Two check valves make a small diaphragm pump in a pipette controller move air one way. This part is the moving element of both, and seals them from each other and from outside. Origin: the pump's centre, on the flat plate below; z up.

- Plate below: outlet hole, 1.6 mm, at x 4.5, y 0. Air leaves upward.
- Cover above: a recess 0.75 mm deep and 17.6 mm across, with one flat 6.8 mm from the centre, 240° round from x. Inlet hole, 1.2 mm, at x -2.25, y 3.9. Air enters downward.
- Opposite each hole is a round-ended pocket 4.8 mm wide, 1.1 mm deep at the inlet and 0.8 at the outlet. It ends in a straight edge 2.2 mm from the hole's centre, toward -x at the inlet and -y at the outlet.
- 3050 cycles a minute; 20 kPa when blocked.
- Clean air, 5 to 40 °C.
- Yearly need: 10,000.

Both valves fit in one silicone sheet, so there is a single piece to place. Its thickness varies, which calls for moulding and rules out cutting from flat stock.

Each flap is 3.2 mm wide, 3.8 mm long and 0.5 mm thick, soft enough to open at every stroke. It covers its hole with 1.0 mm to spare at the inlet and 0.8 mm at the outlet. At 20 kPa the outlet hole loads its flap with only 0.020 x 2.0 = 0.04 N. A 0.8 mm slot round each flap lets the air by. The inlet flap lies at the sheet's upper side and the outlet flap at its lower side, each against its own seat.

Round each slot runs a bead 0.8 mm wide and 1 mm high, squeezed by 25% in the 0.75 mm recess. The rest is 0.7 mm thick and stays loose, so all the clamping force goes into the beads. A flat on the rim sets the sheet's angle.

CAD program (CadQuery, mm):

```python
"""Flap sheet."""

import math
import cadquery as cq

GASKET_T = 1
FLAP_R, FLAP_ANGLE, FLAP_W, FLAP_ROOT, FLAP_SLIT, FLAP_T, SHEET_D, SHEET_T, BEAD_W = 4.5, 120, 3.2, 2.2, 0.8, 0.5, 17.2, 0.7, 0.8
OUTLET = cq.Plane(origin=(FLAP_R, 0, 0), xDir=(1, 0, 0), normal=(0, 0, 1))
INLET = cq.Plane(
    origin=(
        FLAP_R * math.cos(math.radians(FLAP_ANGLE)),
        FLAP_R * math.sin(math.radians(FLAP_ANGLE)),
        0,
    ),
    xDir=(0, -1, 0),
    normal=(0, 0, 1),
)
FLAPS = (INLET, GASKET_T - FLAP_T), (OUTLET, 0)  # the inlet's lies against the cover, the outlet's on the chamber plate


def flap_outline(port, grow, z=0):
    """A flap over the given port; its root lies toward -y of the port's own plane."""
    r = FLAP_W / 2 + grow
    return (
        cq.Workplane(port)
        .workplane(offset=z)
        .moveTo(-r, -FLAP_ROOT)
        .lineTo(r, -FLAP_ROOT)
        .lineTo(r, 0)
        .threePointArc((0, r), (-r, 0))
        .close()
    )


# a flat keys the sheet
flat = (
    cq.Workplane("XY")
    .box(4, SHEET_D, SHEET_T, centered=(True, True, False))
    .translate((SHEET_D / 2, 0, 0))
    .rotate((0, 0, 0), (0, 0, 1), 2 * FLAP_ANGLE)
)
sheet = cq.Workplane("XY").circle(SHEET_D / 2).extrude(SHEET_T).cut(flat)

for port, z in FLAPS:  # only the bead round each flap is squeezed
    sheet = (
        sheet.union(flap_outline(port, FLAP_SLIT).offset2D(BEAD_W, "arc").extrude(GASKET_T))
        .cut(flap_outline(port, FLAP_SLIT).extrude(GASKET_T))
        .union(flap_outline(port, 0, z).extrude(FLAP_T))
    )

result = sheet
```
